A robot's forearm needs its long middle piece, between two end collars.

1. The collars' shoulders are Ø70 and stand 401 mm apart. The outside should run on flush from them.
2. From each shoulder a Ø65.54 plug reaches 20 mm inward. It is to be joined permanently.
3. Each plug has a Ø3 pin hole 12 mm from its shoulder, both on the same side. The pins set the two ends in line.
4. At the elbow end the bending moment is 64 N m steady and 204 N m at peak. Torsion is about 15 N m.
5. Two 1.8 mm wires and a 2.8 mm cable run inside.
6. The arm works indoors, in view of visitors, and is wiped with damp cloths.
7. Yearly need: 200.

A straight, hollow, visible link is a length of drawn tube: 6061-T6, 70 mm outside with a 2.5 mm wall, sawn to 401 mm and painted.

A drawn bore isn't true enough for a thin glue line, so both ends are bored to 65.6 mm, 21 mm deep. That leaves 0.06 mm on the diameter for adhesive round the plugs, and a 2.2 mm wall.

The bored end is the weakest section, with a modulus of about 7,700 mm³. At 204 N m it sees 26 MPa, before allowing for the pin hole. Carried over 20 mm of bond, that is 26 × 2.2 / 20 = 2.9 MPa of shear in the glue at the outermost fibre, which suits a structural adhesive.

One 3 mm hole, 12 mm from each end and on the same side, takes the pin that clocks the collar.

The model, in CadQuery:

```python
"""Forearm tube."""

import cadquery as cq

FOREARM = 550  # elbow to wrist 1
BREAK = 0.3  # broken edge
FORE_NECK_D, FORE_NECK_LENGTH = 70, 9  # d is the outside of the link there
FOREARM_HOUSING_REACH = 54  # from the barrel's axis to the front of what follows
TUBE_WALL = 2.5
TUBE_CLEAN_UP = 0.3
FORE_LAP = 20
COLLAR_LIP = 2
TUBE_PIN = 3
TUBE_PIN_AT = 12
BEND_END = 73
FORE_TUBE = FOREARM - BEND_END - FOREARM_HOUSING_REACH - 2 * (FORE_NECK_LENGTH + COLLAR_LIP)

d = FORE_NECK_D
length = FORE_TUBE
lap = FORE_LAP

bore, seat = d - 2 * TUBE_WALL, d - 2 * (TUBE_WALL - TUBE_CLEAN_UP)
pin_depth = TUBE_WALL + 0.5

seats = (
    cq.Workplane("XY").circle(seat / 2).extrude(lap + 1)
    .union(cq.Workplane("XY", origin=(0, 0, length - lap - 1)).circle(seat / 2).extrude(lap + 1))
)
pins = (
    cq.Workplane("XZ", origin=(0, -(d / 2 - pin_depth), 0))
    .pushPoints([(0, TUBE_PIN_AT), (0, length - TUBE_PIN_AT)])
    .circle(TUBE_PIN / 2)
    .extrude(pin_depth + 0.2)
)

tube = (
    cq.Workplane("XY")
    .circle(d / 2)
    .circle(bore / 2)
    .extrude(length)
    .cut(seats)
    .faces("<Z or >Z")
    .edges(cq.selectors.RadiusNthSelector(0))
    .chamfer(BREAK)
    .cut(pins)
)

result = tube
```
